The left shell of our grab is steered by a timing link that pulls on a pin below the shell's pivot. This plate holds one end of that pin; another plate holds the other end.

From the pivot, in mm outward and upward: the link pin, 32 mm, is at (-20, -57). The pivot pin, 35 mm, passes at (0, 0). The shell's cross tube, 70 mm in diameter, is at (85, 19), and the shell's skin starts on top of it, 6° outward of the crown.

Half of the link's worst load comes here, 92 kN either way, when one shell jams at full pressure. The plate has 16 mm of room between the link's eye and the frame's pivot boss, both of which turn against it. Grit and rain throughout. 150 a year.

The link pin hangs below the pivot while the tube lies outboard of it, so the plate is a bent arm with three lobes: 28 mm round the link pin, 33 mm round the pivot and 45 mm round the tube. The pins are 60.5 mm apart, which leaves 27 mm of plate between the two bores.

In 12 mm plate the section beside the link pin is 24 × 12 = 288 mm², so 92 kN gives about 320 MPa. That rules out S355 for a load that comes with every jam, and I use 450 HB wear plate. The thickness leaves 4 mm of the room free.

On the tube the plate stops where the skin begins and wraps the inner side for nearly 200°, so it slides on along the tube with the skin in place and has a long seam. It is laser cut, then bored at 35 and 32 mm before welding, while both bores are easy to hold to each other.

The model, in CadQuery:

```python
"""Link arm."""

from math import acos, asin, atan2, cos, degrees, hypot, radians, sin
import cadquery as cq

PIVOT_X, PIVOT_Z = 148, 370
TUBE_AT = (85, 19)  # shell tube, from the pivot
LEVER_AT = (19, 97)  # cylinder pin, from the pivot: its arm is 97 open and 35.6 shut
LUG_X = -20  # lower pin of the timing link, inboard of the left pivot: the link has like arms on both shells as they meet
MAIN_D, PIN_D = 35, 32  # pivot pins, and lever and link pins
BLADE_GAP = 1  # a shim between the edges at the trial fit, when the stop blocks are welded on against the ears
BLADE_BEVEL = (8, 14)
LIP_T = 12
SKIN_T = 6
SKIN_R = 18
SKIN_K = 0.43
SKIN_SLOPE, SKIN_FLATS, SKIN_BENDS = 6, (89, 21, 24, 63, 16, 16), (11, 11, 15, 20, 15, 12)
TUBE_D = 70
TUBE_PLAY = 0.4
EAR_COLLAR_R = 45
LEVER_T = 12
LEVER_R = 28
LEVER_LOBE_R = 33


def polar(origin, length, angle):
    return origin[0] + length * cos(radians(angle)), origin[1] + length * sin(radians(angle))


def turned(point, angle):
    return polar((0, 0), hypot(*point), degrees(atan2(point[1], point[0])) + angle)


def skin_point(along, out=0):
    """Point and heading so far along the skin's flat blank, and so far out from its inner face."""
    heading = -SKIN_SLOPE
    point = polar(TUBE_AT, TUBE_D / 2, heading + 90)
    for flat, bend in zip(SKIN_FLATS, SKIN_BENDS):
        if along <= flat + 1e-6:
            break
        centre = polar(polar(point, flat, heading), SKIN_R, heading - 90)
        along -= flat + radians(bend) * (SKIN_R + SKIN_K * SKIN_T)
        heading -= bend
        point = polar(centre, SKIN_R, heading + 90)
    return polar(polar(point, along, heading), out, heading + 90), heading


BEND_LENGTHS = [radians(bend) * (SKIN_R + SKIN_K * SKIN_T) for bend in SKIN_BENDS]
BEND_STARTS = [sum(SKIN_FLATS[:k + 1]) + sum(BEND_LENGTHS[:k]) for k in range(len(SKIN_BENDS))]
BENDS_END = BEND_STARTS[-1] + BEND_LENGTHS[-1]
LIP_X = skin_point(BENDS_END)[0][0]
EDGE = (LIP_X + LIP_T + BLADE_BEVEL[0], -PIVOT_Z)
SWING = degrees(atan2(EDGE[0], PIVOT_Z) + asin((PIVOT_X - BLADE_GAP / 2) / hypot(*EDGE)))
STROKE = 2 * (turned(LEVER_AT, -SWING)[0] - LEVER_AT[0])
SEEN_OPEN = (-2 * PIVOT_X - LEVER_AT[0], LEVER_AT[1])
SEEN_SHUT = turned((SEEN_OPEN[0] - STROKE / 2, turned(LEVER_AT, -SWING)[1]), SWING)
LUG_AT = (LUG_X, ((hypot(*SEEN_SHUT) ** 2 - hypot(*SEEN_OPEN) ** 2) / 2 - LUG_X * (SEEN_SHUT[0] - SEEN_OPEN[0])) / (SEEN_SHUT[1] - SEEN_OPEN[1]))


def lobed_outline(*lobes):
    """An outline that runs anticlockwise over round lobes (x, y, radius)."""
    normals = [degrees(atan2(b[1] - a[1], b[0] - a[0]) - acos((a[2] - b[2]) / hypot(b[0] - a[0], b[1] - a[1]))) for a, b in zip(lobes, lobes[1:] + lobes[:1])]
    bends = []
    for lobe, start, end in zip(lobes, normals[-1:] + normals[:-1], normals):
        sweep = (end - start) % 360
        bends.append([polar(lobe, lobe[2], start + sweep * f) for f in (0, 0.5, 1)])
    outline = cq.Workplane("XY").moveTo(*bends[-1][-1])
    for start, middle, end in bends:
        outline = outline.lineTo(*start).threePointArc(middle, end)
    return outline.close()


def tube_seat(lower):
    """Corners of what is cut from a plate that sits on the tube and ends at the angle `lower`."""
    top = skin_point(0, 15)[0]
    return [TUBE_AT, polar(TUBE_AT, 100, lower), (250, -50), polar(top, 100, -SKIN_SLOPE), top]


lobes = [(*TUBE_AT, EAR_COLLAR_R), (0, 0, LEVER_LOBE_R), (*LUG_AT, LEVER_R)]
holes = [(TUBE_AT, TUBE_D + TUBE_PLAY), ((0, 0), MAIN_D), (LUG_AT, PIN_D)]
seat = tube_seat(-80)

arm = lobed_outline(*lobes).extrude(LEVER_T)
arm = arm.cut(cq.Workplane("XY").polyline(seat).close().extrude(LEVER_T))
for place, diameter in holes:
    arm = arm.cut(cq.Workplane("XY").moveTo(*place).circle(diameter / 2).extrude(LEVER_T))

result = arm
```
